- 640,000 a year, 32 to a bearing, for a heavy self-aligning bearing.
- Each rolls between two hollow raceways, both with a profile radius of 86.5 mm. At the roller's middle they stand 25.04 mm apart, of which 0.04 mm is to stay as clearance.
- The bearing's total clearance may vary by only 0.010 mm either way, so rollers in one bearing must match. The raceways vary by 0.009 mm either way on their diameters, and are gauged before the rollers go in. The two on an inner ring are ground at once and match within 0.004 mm.
- Its pocket is 26.2 mm long. Two guide beads bear on one end face, 6 mm either side of the centre line.
- At that same end a retaining nib must enter the roller. Measured from the roller's centre, the nib's tip reaches to 12.65 mm along the axis, and its edge lies up to 5.15 mm off the axis.
- It should go in either way round.
- Load: 13.2 kN in normal running; about 96 kN in a jam.
- Hardness 60 HRC or more; grease, -20 to 120 °C.

At 640,000 a year the roller is cold-headed from 100Cr6 wire, then hardened and ground on barrel and ends. The die parts at the largest diameter, and the end recesses are formed in the same blow.

It is a symmetric barrel, 25 mm across and 26 mm long, which leaves 0.2 mm of end play. The profile radius is 83.5 mm against the raceways' 86.5, so normal load sits in the middle and the ends are eased. Corners are rounded by 0.8 mm.

Each end has a recess 11 mm across and 1.2 mm deep, so either end can face the nib. The nib keeps 0.85 mm to the floor and about 0.25 mm to the wall, which slopes by 15 degrees to release the punch. Outside the recess a flat ring remains for the beads to bear on.

Grinding holds the diameter within 0.006 mm either way. Sorting into 0.002 mm grades, with one grade to a bearing, gives the match. That grade must be picked to suit the gauged raceways, which together can shift the clearance by 0.018 mm. The outermost grades lie 0.005 mm off the nominal diameter and take back 0.010 mm of that; with 0.002 mm for the spread within a grade, 0.010 mm is left, just within the limit. One grade can serve both rows only because the two inner raceways match within 0.004 mm: where one row is left 0.010 mm off, the other is no worse.

The model, in CadQuery:

```python
"""Roller."""

from math import radians, sqrt, tan
import cadquery as cq

ROLLER_D, ROLLER_L, ROLLER_CORNER = 25, 26, 0.8
CROWN_R = 83.5  # under the raceways' radius, to unload the roller ends
RECESS_D, RECESS_DEPTH, RECESS_DRAFT = 11, 1.2, 15


def barrel_r(z):
    return ROLLER_D / 2 - CROWN_R + sqrt(CROWN_R**2 - z**2)


def roller_section(stock=0):
    """Half section of a roller, with stock on its barrel and ends."""
    end, floor = ROLLER_L / 2 + stock, ROLLER_L / 2 - RECESS_DEPTH
    floor_r, end_r = RECESS_D / 2 - RECESS_DEPTH * tan(radians(RECESS_DRAFT)), barrel_r(end) + stock
    return (
        cq.Sketch()
        .segment((0, -floor), (0, floor))
        .segment((floor_r, floor))
        .segment((RECESS_D / 2, end))
        .segment((end_r, end))
        .arc((end_r, end), (ROLLER_D / 2 + stock, 0), (end_r, -end))
        .segment((end_r, -end), (RECESS_D / 2, -end))
        .segment((floor_r, -floor))
        .close()
        .assemble()
        .vertices(">X")
        .fillet(ROLLER_CORNER + 3 * stock)
        .reset()
    )


roller = cq.Workplane("XZ").placeSketch(roller_section()).revolve(360, (0, 0, 0), (0, 1, 0))

result = roller
```
